This front cover keeps sun, rain and spray off a crop drone's electronics, and a separate lid must open over them while it stays on; 2,000 a year, hosed down daily. Heights are from the body's rim, plan positions are (aside, ahead) from the machine's centre: the cover follows the rim from (174, 128) over the side arms at (218, 228) and (149, 330) to 411 mm ahead at the nose, on screw posts at (±158, 275), 9.5 mm high, and (±77, 372), 89 mm high, the latter shared with the lid, whose two 12 mm hooks grip at (±40, 197), 134 mm high. The tallest unit, 50 mm across, reaches 112 mm at (0, 297), the tank's face stands 168 mm ahead, and 46 mm arm roots pass the wall at the nose, axis 20 mm high, and at (±186, 226), axis 30 mm below the rim, swept 22.5° forward. The nose root's clamp, 77 mm wide, stands 48 mm high from 322 to 400.5 mm ahead, on a saddle of the body that is as high as the root's axis. Round each side root the body's wall steps in 28 mm for the arm's hinge. Leads run aft over the rim at (±150, 128), within 8 mm of its height.

The cover has to shed water round three arm roots and still open from above. I mould it in ASA, which stands sunlight without paint, with a 2.5 mm wall and a 12 mm skirt that sits on the body's rim.

The side arms' axes lie 30 mm below the rim, so the notches they lie in stay open above them. An apron hangs from the cover behind each notch and closes it round the root. The cover also bridges the step in the body's wall: beside an apron of 56 mm, which covers the notch alone, a way in for spray stays open over the rim, 9.5 mm high, some 25 mm long on the step's front side and 9 mm long behind the root. So the apron is 74 mm wide, and a wing, 38 mm ahead of the root's axis at its far face, turns outward from it along the inside of the step's front wall, hanging 5 mm below the rim. Above the rim, wing and apron join the skirt. Behind the body's wall 1 to 3 mm stay free, so that the cover lifts off; spray that gets over the rim has to turn down there, and falls to the floor, which drains. At the nose an arch clears the upper half of the 46 mm root by 0.5 mm. Below the axis its sides run straight down, so that the cover lifts off, and leave up to 13 mm open on each side of the root at the rim; water that enters there meets the saddle, whose cells drain through the floor.

A hatch about 180 mm wide gives access to the electronics. At its rear edge two level pads, 14 mm wide, take the lid's hooks. At its front the holes stand over the tall posts, so one screw on each side clamps lid and cover together.

The front has a framed recess, 18 mm deep, which needs a slide in the mould. The brow above it is cored from the top to keep its walls thin, and a hole at each end drains it.

CAD program (FreeCAD, mm):

```python
"""Hood. Heights count from the ground, with the body's rim at z = 671; ahead is -y."""

import math
import FreeCAD as App
import Part
from FreeCAD import Vector

DRAFT = 1
RIB_DRAFT = 0.6
CLEAR = {3: 3.4}
NOSE_Y, SIDE_X, SIDE_Y, SWEEP = 1020, 1005, 565, 22.5
HIGH_Z, LOW_Z = 691, 641
SIDE_REACH, NOSE_REACH = 831, 556
SHANK_D = 46
FLOOR = 615
NOSE_RIM = 671
BODY_NOSE, RAIL_X, RAIL_Y = 411, 174, -125
WING_POST = (158, 275)
BROW_POST = (77, 372)
RAIL_PLATE_X = 150.3
SKIN, SKIRT = 2.5, 12
WING_TOP = NOSE_RIM + SKIRT
HOOD_BACK = -171
BROW_SEAT, LID_CUP, LID_SLIDE = 760, 6.4, 5  # the lid slides back under the hatch's edge, and two sunk screws hold its front
LID_SEAT = BROW_SEAT + 2 * SKIN
HOOK_X, HOOK_Y, HOOK_Z, HOOK_W = 40, -197.5, 805, 12
LID_TOP = ((0, -405, 770), (116, -399, 759), (0, HOOD_BACK, 822))
HOOD_FRONT = ((0, -410, WING_TOP), (111, -402, WING_TOP), (0, -408.5, 768))
RECESS = 18
JAMB = ((106, -402, WING_TOP), (98, -384, WING_TOP), (107, -401, 743))
SOFFIT = ((0, -409, 751), (107, -401, 743), (0, -391, 749))
SILL = ((0, -412, WING_TOP), (50, -412, WING_TOP), (0, -382, WING_TOP + 1))
FAIRING = [((0, -407.5, WING_TOP), (40, -406, WING_TOP), (0, -404.5, 723)), ((48, -400, 697), (49, -380, 697), (19, -400, 723)), ((46, -400, WING_TOP), (47, -380, WING_TOP), (45, -400, 700)),
           ((0, -404, 723), (20, -404, 723), (0, -384, 724))]  # over the nose arm's clamp
BROW_DRAIN = (96, -392)
HOOD_SIDE = ((114, -396, 755), (104, HOOD_BACK, 806), (108, HOOD_BACK, WING_TOP))
HOOD_REAR = ((0, HOOD_BACK, WING_TOP), (50, HOOD_BACK, WING_TOP), (0, HOOD_BACK - 3, 820))
CHEEK = [((116, -392, WING_TOP), (164, -300, WING_TOP), (114, -392, 759)), ((114, -396, 757), (165, -300, 708), (110, -250, 745)), ((165, -300, WING_TOP), (110, -250, WING_TOP), (164, -301, 720))]
ALONG_X = App.Placement(Vector(0, 0, 0), App.Rotation(Vector(1, 1, 1), 120))  # turns x, y, z to y, z, x
CENTRE = ((0, 0),)


def lean(height, angle=DRAFT):
    return abs(height) * math.tan(math.radians(angle))


def both(spots):
    """The spots and their mirror images across the centre line."""
    return [(side * x, y) for x, y in spots for side in (1, -1)]


# motor, heading, reach
ARMS = {
    "nose": ((0, -NOSE_Y, HIGH_Z), -90, NOSE_REACH),
    "front right": ((SIDE_X, -SIDE_Y, LOW_Z), -SWEEP, SIDE_REACH),
    "front left": ((-SIDE_X, -SIDE_Y, LOW_Z), 180 + SWEEP, SIDE_REACH),
}


def root_at(arm):
    motor, heading, reach = ARMS[arm]
    turned = App.Placement(Vector(*motor), App.Rotation(Vector(0, 0, 1), heading))
    return turned * App.Placement(Vector(-reach, 0, 0), App.Rotation())


WING_SCREWS = both([(WING_POST[0], -WING_POST[1])])
BROW_SCREWS = both([(BROW_POST[0], -BROW_POST[1])])


def pegs(d, z0, z1, spots=CENTRE, draft=0):
    """Round bosses or holes, d across at z0, which narrow toward z1 by the draft."""
    radii = [d / 2, d / 2 - lean(z1 - z0, draft)][:: 1 if z1 > z0 else -1]
    height = abs(z1 - z0)
    feet = [Vector(x, y, min(z0, z1)) for x, y in spots]
    if draft:
        return [Part.makeCone(radii[0], radii[1], height, foot) for foot in feet]
    return [Part.makeCylinder(d / 2, height, foot) for foot in feet]


def pad(outline, z0, z1, draft=0):
    """An outline at z0, extruded to z1; it narrows that way by the draft."""
    start = wire_at(outline, z0)
    if draft:
        end = wire_at(grown(outline, -lean(z1 - z0, draft)), z1)
        return Part.makeLoft([start, end], True, True)
    return Part.Face(start).extrude(Vector(0, 0, z1 - z0))


def wire_at(outline, z):
    points = [Vector(x, y, z) for x, y in outline]
    return Part.makePolygon(points + points[:1])


def grown(outline, by):
    """The outline with every side moved outward."""
    corners = [Vector(x, y, 0) for x, y in outline]
    sides = list(zip(corners, corners[1:] + corners[:1]))
    sense = math.copysign(1, sum(a.cross(b).z for a, b in sides))
    normals = [(b - a).normalize().cross(Vector(0, 0, sense)) for a, b in sides]
    moved = [corner + (m + n) * (by / (1 + m.dot(n))) for corner, m, n in zip(corners, normals[-1:] + normals, normals)]
    return [(p.x, p.y) for p in moved]


def box(x0, x1, y0, y1):
    return [(x0, y0), (x1, y0), (x1, y1), (x0, y1)]


def oblong(width, depth, x=0, y=0):
    return box(x - width / 2, x + width / 2, y - depth / 2, y + depth / 2)


def symmetric(half):
    """A whole outline from its right half."""
    return half + [(-x, y) for x, y in reversed(half) if x]


def level(z):
    return ((0, 0, z), (1, 0, z), (0, 1, z))


def faceted(facets, inside, inset=0):
    """The convex solid round a point, within facets (three corners and, if it has one, its own inset) and their mirror images."""
    centre = Vector(*inside)
    solid = Part.makeBox(1100, 1100, 1100, centre - Vector(550, 550, 550))
    for a, b, c, *more in facets:
        a, b, c = Vector(*a), Vector(*b), Vector(*c)
        normal = (b - a).cross(c - a).normalize()
        normal = normal * math.copysign(1, normal.dot(a - centre))
        point = a - normal * (inset + sum(more))
        for side in (1, -1)[: 2 if abs(normal.x) > 1e-6 else 1]:
            outside = Part.makeBox(4000, 4000, 4000, Vector(-2000, -2000, 0))
            outside.Placement = App.Placement(
                Vector(side * point.x, point.y, point.z),
                App.Rotation(Vector(0, 0, 1), Vector(side * normal.x, normal.y, normal.z)),
            )
            solid = solid.cut(outside)
    return solid


def beside_root(x, y):
    """A point of the front right arm's root, in plan."""
    point = root_at("front right").multVec(Vector(x, y, 0))
    return point.x, point.y


WING_PLAN = [(0, -BODY_NOSE), (112, -403), (149, -330), beside_root(-25, -50), beside_root(-25, 10),
             beside_root(-58, 42), beside_root(-82, 42), (RAIL_X, -150)]


def notch_aprons(arms, roof):
    """Hang from a cover behind the notches in the body's wall, and close them round the shanks."""
    aprons = []
    for arm in arms:
        apron = pad(oblong(2.4, 74, -58.8), roof - ARMS[arm][0][2] + 0.5, 1, RIB_DRAFT)
        for shank in pegs(SHANK_D + 0.6, -62, -55):
            apron = apron.cut(shank.transformed(ALONG_X.toMatrix()))
        aprons.append(apron.transformed(root_at(arm).toMatrix()))
    return aprons


HOOD_INSIDE = (0, -300, 720)
# Beside the front right arm's root, outline and foot: a wing from the apron along the inside of the step's front wall, and two webs that join wing and apron to the skirt above the rim
APRON_ENDS = [(box(-60.5, -28, -38, -35.6), NOSE_RIM - 5), (box(-30, -26, -37.8, -35.8), NOSE_RIM), (box(-59.8, -57.8, 36, 41.5), NOSE_RIM)]
HOOD_PLAN = grown(symmetric(WING_PLAN + [(RAIL_X, RAIL_Y - 3)]), lean(NOSE_RIM - FLOOR))
HATCH_Z, HATCH_LEAN, SKIRT_LEAN = (750, 830), 3, 3.5
HATCH_PLAN = symmetric([(55, -378), (55, -356), (92, -356), (86, -200)])
BEFORE_HOOD, PANEL = (0, -400, 730), (*HOOD_FRONT, RECESS)


def hood_recess():
    """What lies within the frame, in front of the creased panel and of the fairing."""
    part = faceted([JAMB, SOFFIT, SILL], BEFORE_HOOD)
    part = part.cut(faceted([PANEL], HOOD_INSIDE))
    return part.cut(faceted(FAIRING, HOOD_INSIDE))


def brow_hollow():
    """The brow is cored from above, under the lid, and drains at both ends."""
    a, b, (x, y, z) = HOOD_FRONT
    part = faceted([JAMB, (a, b, (x, y - 3, z), 2 * SKIN)], BEFORE_HOOD)
    part = part.cut(faceted([PANEL], HOOD_INSIDE))
    part = part.cut(faceted([SOFFIT], BEFORE_HOOD, -SKIN))
    return part.fuse(pegs(3, BROW_SEAT - 10, BEFORE_HOOD[2], both([BROW_DRAIN]), DRAFT))


def hood_form(inset, foot):
    """The hood as one solid down to foot: its outside, or with an inset the room in it."""
    roof, base = (*LID_TOP, SKIN), (*level(foot if inset else WING_TOP - 1), -inset)
    part = faceted([HOOD_FRONT, *CHEEK, roof, HOOD_REAR, base], HOOD_INSIDE, inset)
    part = part.fuse(faceted([HOOD_FRONT, CHEEK[0], HOOD_SIDE, roof, HOOD_REAR, base], HOOD_INSIDE, inset)).removeSplitter()
    part = part.fuse(pad(grown(HOOD_PLAN, -inset), foot, WING_TOP - inset, SKIRT_LEAN)).removeSplitter()
    if inset:
        recess = faceted([JAMB, level(WING_TOP)], BEFORE_HOOD, -inset)
        recess = recess.cut(faceted([PANEL], HOOD_INSIDE, inset))
        recess = recess.cut(faceted(FAIRING, HOOD_INSIDE, inset))
        part = part.cut(recess)
    else:
        part = part.cut(hood_recess())
        part = part.cut(brow_hollow())
    for x, y in BROW_SCREWS:  # a channel for each cup of the lid
        half = LID_CUP / 2 + SKIN + 0.5 + inset
        part = part.cut(pad(box(x - half, x + half, y - RECESS, y + half), BROW_SEAT + SKIN - inset, BROW_SEAT + 15, -3))
    return part


arch = root_at("nose") * ALONG_X
part = hood_form(0, NOSE_RIM).cut(hood_form(SKIN, NOSE_RIM))
for x, y in both([(HOOK_X, HOOK_Y)]):  # level pads for the lid's hooks
    part = part.fuse(pad(box(x - HOOK_W / 2 - 1, x + HOOK_W / 2 + 1, y - 1, y + LID_SLIDE - 1), HOOK_Z, HOOK_Z + 3.4, -3))
for apron in notch_aprons(["front right", "front left"], WING_TOP - SKIN):
    part = part.fuse(apron)
for outline, foot in APRON_ENDS:  # shut the way in over the step in the body's wall
    corners = [beside_root(*corner) for corner in outline]
    for side in (1, -1):
        part = part.fuse(pad([(side * x, y) for x, y in corners], WING_TOP - SKIN + 0.5, foot, RIB_DRAFT))
part = part.removeSplitter()
for x, y in both([(RAIL_PLATE_X, RAIL_Y - 3)]):  # the leads pass under the skirt
    part = part.cut(pad(oblong(24, 10, x, y), NOSE_RIM, WING_TOP - SKIN - 1, 3))
part = part.cut(pad(HATCH_PLAN, *HATCH_Z, -HATCH_LEAN))
for shank in pegs(SHANK_D + 1, -68, -45):
    part = part.cut(shank.transformed(arch.toMatrix()))
mouth = pad(symmetric([(SHANK_D / 2 + 0.5, 0), (SHANK_D / 2 + 2, -30)]), -68, -45)
part = part.cut(mouth.transformed(arch.toMatrix()))
part = part.cut(pegs(CLEAR[3], BROW_SEAT, LID_SEAT, BROW_SCREWS))
part = part.cut(pegs(CLEAR[3], NOSE_RIM, WING_TOP, WING_SCREWS))

result = part.removeSplitter()
Part.show(result)
```
